A drone's twin-cylinder petrol engine has a 22 mm stainless exhaust pipe at each port, and each pipe needs something to bolt it on by. Centred on the port, the engine has a flat pad 34 mm wide and 62 mm long, with two M5 threads 44 mm apart along it, and a graphite gasket with a 20 mm bore is squeezed there to 1 mm. The pipe weighs about 0.16 kg and slides in a sleeve at its far end, so the joint sees vibration, heat and clamping but little pull. The screws have 9 mm wedge-lock washers; 80 a year.

The piece must survive exhaust heat and weld to a stainless pipe, so it is 304 as well. Welding like to like avoids a corrosion couple and a difference in growth at the joint.

It is a flat blank, laser cut from 3 mm sheet and tumbled before welding. The 22.2 mm bore leaves 0.1 mm around the pipe, which locates it for the weld. A 36 mm disc around the bore gives nearly 7 mm of sealing face beyond the pipe; at the sides it overhangs the engine's pad by 1 mm, so nearly 6 mm of it seals there.

Two rounded ears, 16 mm wide, carry the 5.5 mm screw holes and support the whole 9 mm washer. More than 8 mm of metal is left between each hole and the bore. The outline is symmetrical, so it fits either face up. The gap around the pipe would let it lean by about 3 degrees, so the weld jig must hold the pipe square to the flange and its end flush with the sealing face, as well as set the flange's angle to the pipe's bends.

CAD program (CadQuery, mm):

```python
"""Header flange."""

import cadquery as cq

CLEAR = {3: 3.4, 4: 4.5, 5: 5.5, 6: 6.6}
PORT_SCREW_Y = 22
FLANGE_T = 3
HEADER_D = 22

bore = HEADER_D + 0.2
thickness = FLANGE_T

flange = (
    cq.Workplane("XY")
    .slot2D(2 * PORT_SCREW_Y + 16, 16, 90)
    .extrude(thickness / 2, both=True)
    .union(cq.Workplane("XY").circle(HEADER_D / 2 + 7).extrude(thickness / 2, both=True))
)

result = (
    flange.faces(">Z")
    .workplane(origin=(0, 0, 0))
    .hole(bore)
    .pushPoints([(0, PORT_SCREW_Y), (0, -PORT_SCREW_Y)])
    .hole(CLEAR[5])
)
```
